- Free-running roller that presses on the back of a robot's toothed drive track, to wrap it further round the driving pulley.
- Turns on a fixed ABS post: 34 mm across at the wall, tapering 0.6° outward, with a 1.2 mm fillet round its foot.
- Datum: the wall at the post's foot. A cover closes the post at 27.8 mm.
- Track: 22 mm wide, from 3.4 to 25.4 mm. It touches with lugs about 6 mm wide, 20 mm apart, whose tips must run 25 mm from the post's axis.
- The track bends 55° round it. Pull is 118 N, 236 N at a stall.
- About 45 rpm, both ways, under water with fine grit; no grease.
- 40,000 a year.

The load is the track's pull turned through 55°: 2 x 236 x sin 27.4° = 217 N at a stall. Over a bore of 34 x 25.7 mm, without its lead-in, that averages 0.25 MPa. Acetal can run at such a low pressure directly on the ABS post, with water as the lubricant, so no bearing is needed.

The tread is 50 mm across and 27 mm long. It carries the track's whole width and leaves 0.8 mm of end play. The bore tapers with the post and keeps 0.25 mm of clearance a side beyond the fillet at the post's foot. The 1.3 mm lead-in clears that fillet even when the track presses the idler on the post, so all the end play is free. With a lead-in of 0.7 mm the bore's edge would ride on the fillet within about 0.5 mm of the wall, and only about 0.3 mm of the end play would be free. The larger one still leaves 2 mm of acetal between it and the groove.

Solid acetal 8 mm thick would sink and go out of round. A deep groove therefore parts the idler into a tread about 2 mm thick and a 2 mm sleeve, joined by a 2.2 mm web at one end. Both mould halves pull straight.

CAD program (build123d, mm):

```python
"""Idler. z = 0 is its web end, which faces the wall and is 0.4 mm from it in the middle of the end play."""

from math import radians, tan
from build123d import *

DRAFT = 0.6
SLOPE = tan(radians(DRAFT))
LEAD_IN = 1.3  # clears the 1.2 fillet at the post's foot
POST_D = 34
IDLER_D = 50
IDLER_L = 27


def outline(*points, r=0):
    with BuildSketch() as shape:
        Polygon(*points, align=None)
        if r:
            fillet(shape.vertices(), r)
    return shape.sketch


def revolved(profile, on=Plane.XY, mode=Mode.ADD):
    """Revolves a sketch, or a list of (radius, height), about the plane's normal."""
    section = Plane.XZ.location * (outline(*profile) if isinstance(profile, list) else profile)
    add(on.location * revolve(section, Axis.Z, mode=Mode.PRIVATE), mode=mode)


length, bore = IDLER_L, POST_D / 2 + 0.25
lean = length * SLOPE
with BuildPart() as idler:
    revolved([(bore, LEAD_IN), (bore + LEAD_IN, 0), (IDLER_D / 2, 0), (IDLER_D / 2 - lean, length), (IDLER_D / 2 - 2.3 + lean, length), (IDLER_D / 2 - 2.3, 2.2), (bore + 2, 2.2), (bore + 1.7, length), (bore - lean, length)])

result = idler.part
```
